Needed: a closure for a miniature gear box in a prosthetic hand, which also carries one end of the box's middle shaft.

The box, with the first gear's axis as datum, as seen from its closed end:
- Open face 22.2 × 11.2 mm, from -5.7 to 16.5 mm along the row of gears.
- Gear room: a slot with round ends, 8.5 mm wide, its end centres at 0 and 9.9 mm. The gears leave the outer 0.8 mm of its depth free.
- Middle shaft at 5.45 mm. Its far bush sits in the box; its near bush, 3.03 mm outside for a press fit in a 3 mm seat and 1.8 mm long, belongs in this part. Both must line up without adjustment.
- M1.6 threads at (-4.2, 4.2) and (14.7, -3.8) mm.

The bush sees less than 5 N. Grease must stay in. Thickness outside the box is scarce: 1.5 mm at most. Yearly need: 200.

Two small screws in clearance holes cannot line up a shaft. The gear room can, since its slot is machined with the shaft's other seat. So the lid carries a spigot of the same shape, 8.48 mm wide, which sets the bush to within 0.01 mm either way.

The spigot is 0.6 mm high and stays 0.2 mm off the gears. With the 1.2 mm plate it gives the bush its full 1.8 mm of seat, though only 1.2 mm shows outside. It also closes the slot's edge against grease.

Spigot and bush seat are cut in one set-up, because their relation is the whole point. A plate this thin would bend in the vice, so both are milled on a thicker block of 7075-T6, which is then faced down to thickness. The screw holes are 1.8 mm, so that they never fight the spigot.

CAD program (CadQuery, mm):

```python
"""Transfer lid. Its spigot fits the gears' room, and so lines up the layshaft's two bushes."""

import cadquery as cq

THUMB_FOOT, THUMB_TILT = (0, -11.5, 18), 10  # the swing axis leans toward the back
MODULE = 0.5
WORM_PITCH_D = 6
PLATFORM_THICK = 6
SWING_TEETH = 36
SWING_WHEEL_AT = 14
SWING_CUT = (MODULE * SWING_TEETH + WORM_PITCH_D) / 2
SWING_CENTRES = SWING_CUT + 0.05  # the worm sits 0.05 further out than its wheel is cut for
CASE_HALF = 5.6
SPUR_MODULE = 0.3
SPUR_TEETH = 24
SPUR_CENTRES = 5.45
LID_THICK = 1.2
LID_SPIGOT = 0.6
LID_PLAY = 0.02
LAYSHAFT_SEAT = 3
LID_SCREWS = [(-4.2, 4.2), (2 * SPUR_CENTRES + 3.8, -3.8)]
SWING_AXIS = cq.Location(THUMB_FOOT, (0, 0, 1), THUMB_TILT)

WORM_X, WORM_Y, WORM_Z = (SWING_AXIS * cq.Location((SWING_WHEEL_AT, SWING_CENTRES, 0))).toTuple()[0]
BOX_START = PLATFORM_THICK - WORM_X
BOX_END = 2 * SPUR_CENTRES + CASE_HALF


def gear_room(z, height, play=0.0):
    width = SPUR_MODULE * (SPUR_TEETH + 2) + 0.7 - play
    reach = SPUR_CENTRES - 0.5
    return (
        cq.Workplane("XY", origin=(reach, 0, z))
        .slot2D(2 * reach + width, width)
        .extrude(height)
    )


result = (
    cq.Workplane("XY", origin=(BOX_START, 0, 0))
    .box(BOX_END - BOX_START, 2 * CASE_HALF, LID_THICK, centered=(False, True, False))
    .edges("|Z and >X")
    .fillet(1)
    .union(gear_room(LID_THICK, LID_SPIGOT, LID_PLAY))
    .faces(">Z")
    .workplane(origin=(0, 0, 0))
    .pushPoints(LID_SCREWS)
    .hole(2 * 0.9)
    .pushPoints([(SPUR_CENTRES, 0)])
    .hole(LAYSHAFT_SEAT)
)
```
